An operator opens the clear front door of a desktop mill many times a day, with four fingers and sometimes in thin gloves. The handle sits on the outside of the door, a 2 mm polycarbonate pane of about 0.34 kg with two 4.5 mm holes, 107 apart on a level line; M4 screws 12 long come through them from inside. It may stand up to 45 off the pane, and meets chips and dust but no coolant. One goes on each machine, 200 a year.

Four gloved fingers need about 90 of width and over 20 of depth. A bow 118 wide and 35 high, with a bar 11 square, leaves 96 between the legs at the pane and 24 behind the grip.

For 200 a year a mould doesn't pay, so the bow is profiled from acetal plate, which mills cleanly and feels warm. The whole outline lies in one plane, so one cutter follows it. The outer corners are cut off at a slant and every corner of the outline off the pane is rounded to 5, which suits both hand and cutter. The fingers also curl round the long edges on the bow's two faces at every pull, and square ones would press into them. So these are rounded to 2, along the grip and the slants and down the legs to the pane, by a corner-rounding cutter that follows the same outline on each face.

Each leg is tapped M4 from its foot, 11 deep in a hole drilled to 14. The screws reach 10 past the pane, so they clamp before they run out of thread. That is two and a half diameters of grip, ample in plastic for a door this light.

The part in build123d (millimetres):

```python
"""Handle. The legs stand on y = 0."""

from build123d import *

PITCH = {3: 0.5, 4: 0.7, 5: 0.8, 6: 1}
HANDLE_W = 118
HANDLE_OUT = 35
HANDLE_BAR = 11
HANDLE_CORNER = 14
HANDLE_PITCH = HANDLE_W - HANDLE_BAR
HANDLE_THREAD, HANDLE_DRILL = 11, 14
DOWN = (Align.CENTER, Align.CENTER, Align.MAX)
X, Y, Z = Vector(1, 0, 0), Vector(0, 1, 0), Vector(0, 0, 1)


def at(point, z=Z, x=None):
    """A place whose own z points along z."""
    return Location(Plane(origin=point, x_dir=x or (Y if abs(z.X) > 0.9 else X), z_dir=z))


def drilled(d, depth):
    """A drilled hole with its point, down from z = 0."""
    with BuildPart() as hole:
        with BuildSketch(Plane.XZ):
            Polygon((0, 0), (0, -depth - 0.3 * d), (d / 2, -depth), (d / 2, 0), align=None)
        revolve(axis=Axis.Z)
    return hole.part


with BuildPart() as handle:
    with BuildSketch() as bow:
        half, leg, nick = HANDLE_W / 2, HANDLE_W / 2 - HANDLE_BAR, HANDLE_BAR / 2
        Polygon((leg, 0), (half, 0), (half, HANDLE_OUT - HANDLE_CORNER), (leg, HANDLE_OUT), (0, HANDLE_OUT), (0, HANDLE_OUT - HANDLE_BAR),
                (leg - nick, HANDLE_OUT - HANDLE_BAR), (leg, HANDLE_OUT - HANDLE_BAR - nick - 1.5), align=None)
        mirror(about=Plane.YZ)
        fillet(bow.vertices().filter_by(lambda v: v.Y > 1 and abs(v.X) > 1), 5)
    extrude(amount=HANDLE_BAR / 2, both=True)
    rims = handle.edges().filter_by(lambda e: e.center().Y > 1).group_by(Axis.Z)
    fillet(rims[0] + rims[-1], 2)  # the fingers curl round these; the feet's ends stay square on the pane
    with Locations(*[at((s * HANDLE_PITCH / 2, 0, 0), -Y) for s in (-1, 1)]):
        add(drilled(4 - PITCH[4], HANDLE_DRILL), mode=Mode.SUBTRACT)
        Cylinder(4 / 2, HANDLE_THREAD, align=DOWN, mode=Mode.SUBTRACT)

result = handle.part
```
